Three of these roll between a sun and a fixed ring in the fast stage of a small gearbox, so 4,500 are needed a year.

- Sun: 18 teeth. Ring: 72 teeth. Both module 0.6, 20 degrees, spur. The planet's axis lies 13.5 mm from theirs.
- It turns on a hardened pin of 6.32 mm, on a full ring of 16 loose needles, 1.5 mm in diameter and 5.8 long, which run directly in its bore.
- Along the pin there is 7.2 mm between two faces. A 0.5 mm steel washer lies at each end.
- Worst load: 370 N on the pin, 185 N at each mesh. Each tooth is pushed one way by the sun and the other way by the ring.
- About 1,600 rpm on its pin, in grease, for 10,000 hours.
- Low backlash is wanted.

Half of 72 - 18 gives 27 teeth, 17.4 mm over the tips. The bore is a raceway, so it must be as hard as the needles, while teeth bent both ways want a tough core. Carburised 20MnCr5 gives both.

The bore is 6.32 + 2 x 1.5 + 0.01 = 9.33 mm, where the last hundredth is running play. It leaves a rim of 2.7 mm under the tooth roots, twice the tooth depth. A width of 6 mm leaves 0.2 mm of end play between the washers. Root stress at the worst load is 185/(6 x 0.6) times about 3, some 155 MPa.

Blanks are turned, hobbed and carburised, then ground in the bore and on both faces. The flanks stay as hardened, so planets are matched in sets. Each tooth is 0.012 mm thin for backlash, and the tips have 0.3 mm end chamfers.

The part in FreeCAD (millimetres):

```python
"""First planet gear."""

import FreeCAD as App
import Part
from FreeCAD import Vector
from math import acos, cos, degrees, radians, sin, tan

EDGE = 0.3  # usual chamfer
PIN_GRIP = 0.02
NEEDLE_D = 1.5
NEEDLE_PLAY = 0.01
MODULE, PRESSURE_ANGLE = 0.6, 20
THINNING = 0.012
RING_TEETH = 72
SUN1_TEETH = 18
PLANET1_TEETH = (RING_TEETH - SUN1_TEETH) // 2
PLANET1_W = 6
PIN_HOLE = 6.3  # on a pin of this size the 16 needles leave about 0.35 mm free in their ring; they would close it at 6.19
PIN_D = PIN_HOLE + PIN_GRIP
PLANET_BORE = PIN_D + 2 * NEEDLE_D + NEEDLE_PLAY


def polar(radius, angle):
    return Vector(radius * cos(radians(angle)), radius * sin(radians(angle)), 0)


def spline(points):
    curve = Part.BSplineCurve()
    curve.interpolate(points)
    return curve.toShape()


def toothed(teeth, inner, flank_from, flank_to, outer, thinning):
    """Face with involute flanks between two radii, joined by arcs that reach inner and outer. A tooth points along x."""
    pitch_r, step = MODULE * teeth / 2, 360 / teeth
    base_r = pitch_r * cos(radians(PRESSURE_ANGLE))

    def involute(radius):
        angle = acos(min(base_r / radius, 1))
        return degrees(tan(angle) - angle)

    radii = [flank_from + (flank_to - flank_from) * share for share in (0, 0.1, 0.3, 0.6, 1)]
    flank = [(r, step / 4 - degrees(thinning / 2 / pitch_r) + involute(pitch_r) - involute(r)) for r in radii]
    edges = []
    for middle in (k * step for k in range(teeth)):
        rise = [polar(r, middle - half) for r, half in flank]
        fall = [polar(r, middle + half) for r, half in flank]
        next_rise = polar(flank_from, middle + step - flank[0][1])
        edges += [
            spline(rise),
            Part.Arc(rise[-1], polar(outer, middle), fall[-1]).toShape(),
            spline(fall),
            Part.Arc(fall[0], polar(inner, middle + step / 2), next_rise).toShape(),
        ]
    return Part.Face(Part.Wire(edges))


def tip_d(teeth):
    return MODULE * (teeth + 2)


def spur_teeth(teeth):
    pitch_r = MODULE * teeth / 2
    outer = pitch_r + 1.2 * MODULE  # on a gear the turned blank gives the tips
    return toothed(teeth, pitch_r - 1.25 * MODULE, pitch_r * cos(radians(PRESSURE_ANGLE)), outer, outer, THINNING)


teeth = PLANET1_TEETH
width = PLANET1_W

gear = Part.makeCylinder(tip_d(teeth) / 2, width)
gear = gear.makeChamfer(EDGE, [e for e in gear.Edges if isinstance(e.Curve, Part.Circle)])
gear.rotate(Vector(0, 0, 0), Vector(0, 0, 1), 180 / teeth)  # the seam falls in a gap, so no tooth is split
gear = gear.cut(Part.makeCylinder(PLANET_BORE / 2, 3 * width, Vector(0, 0, -width)))
gear = gear.common(spur_teeth(teeth).translated(Vector(0, 0, -width)).extrude(Vector(0, 0, 3 * width)))

result = gear
Part.show(result)
```
